Crews refill a drone's spray tank many times a day, often in wet gloves. This is the lid of its filler. Heights are from the neck's top.

- Neck: M72 × 3 outside, threaded from the top to 21.5 mm below. A flange lies 26 mm below the top.
- Seal: a flat rubber ring, 72.6 mm outside, 57 inside and 2 mm thick, squeezed to 1.7. It should stay in the lid when that comes off.
- A small rubber valve must let air in as the pump draws liquid. It snaps into a 4 mm hole in a wall 3.5 mm thick.
- The drone's body stands 48 mm from the neck's axis.
- It is tightened by hand, to about 2 N m, and meets crop chemicals and sun.
- 150 a year.

A moulded lid would need a core that unscrews, too much tool for 150 pieces a year. I turn it from acetal bar, which cuts cleanly and takes up little water. Plain acetal turns chalky and brittle in the sun, so the bar must be a black, UV-stabilised grade.

The outside is 80 mm, large enough for a gloved hand and 8 mm clear of the body. That leaves a 4 mm wall round the thread. On a smooth side wet gloves slip: 2 N m is 50 N of friction at the rim, which at a coefficient of 0.2 takes 250 N of pressure in all, so thumb and fingers must squeeze with 125 N from either side, many times a day. So twelve flutes are milled up the side with a 12 mm cutter, 1.5 mm deep and 7.5 mm wide. Their edges slope at 44° to the rim, and fingertips that bear there need only 50 N / tan(44° + 11°), about 35 N in all, at the same friction. The flutes leave 2.5 mm of wall round the thread and 2.3 mm above it, where the bore is wider. The lid is 28 mm high, so its skirt ends 3 mm above the neck's flange and the seal is always tightened first.

The thread runs 15 mm up from the mouth and engages the neck over nearly 14 mm, about four and a half turns. Above it the bore is relieved to 72.4 mm. This gives the threading tool its run-out, and the 72.6 mm seal presses in there and stays.

The roof is 3.5 mm thick with a 4 mm hole in its centre, as the air valve requires. The top edge is rounded to 2.5 mm.

The part in build123d (millimetres):

```python
"""Filler cap. Z starts at its mouth, 22.8 mm below the neck's top when the lid is tight."""

from build123d import *

NECK_D = 72
CAP_D, CAP_H, CAP_T, CAP_THREAD, VENT_D = 80, 28, 3.5, 15, 4
FLUTES, FLUTE_DEPTH, FLUTE_CUTTER_D = 12, 1.5, 12  # grip for wet gloves


def outline(corners, plane=Plane.XY):
    """A sketch through corners (u, v), or (u, v, radius) where they are round."""
    with BuildSketch(plane) as sketch:
        with BuildLine():
            Polyline([c[:2] for c in corners], close=True)
        make_face()
        for u, v, r in (c for c in corners if len(c) == 3):
            fillet(sketch.vertices().sort_by_distance((u, v, 0))[0], r)
    return sketch.sketch


def turned(corners, mode=Mode.ADD):
    """Revolves corners (radius, z) about Z."""
    revolve(outline(corners, Plane.XZ), Axis.Z, mode=mode)


core = NECK_D

r, bore, depth = CAP_D / 2, NECK_D / 2, CAP_H - CAP_T
with BuildPart() as cap:
    turned([(bore + 0.5, 0), (r - 0.5, 0), (r, 0.5), (r, CAP_H, 2.5), (VENT_D / 2, CAP_H), (VENT_D / 2, depth), (bore + 0.2, depth),
            (bore + 0.2, CAP_THREAD), (core / 2, CAP_THREAD), (core / 2, bore + 0.5 - core / 2)])
    with PolarLocations(r - FLUTE_DEPTH + FLUTE_CUTTER_D / 2, FLUTES):
        Cylinder(FLUTE_CUTTER_D / 2, 3 * CAP_H, mode=Mode.SUBTRACT)  # runs out at both ends

result = cap.part
```
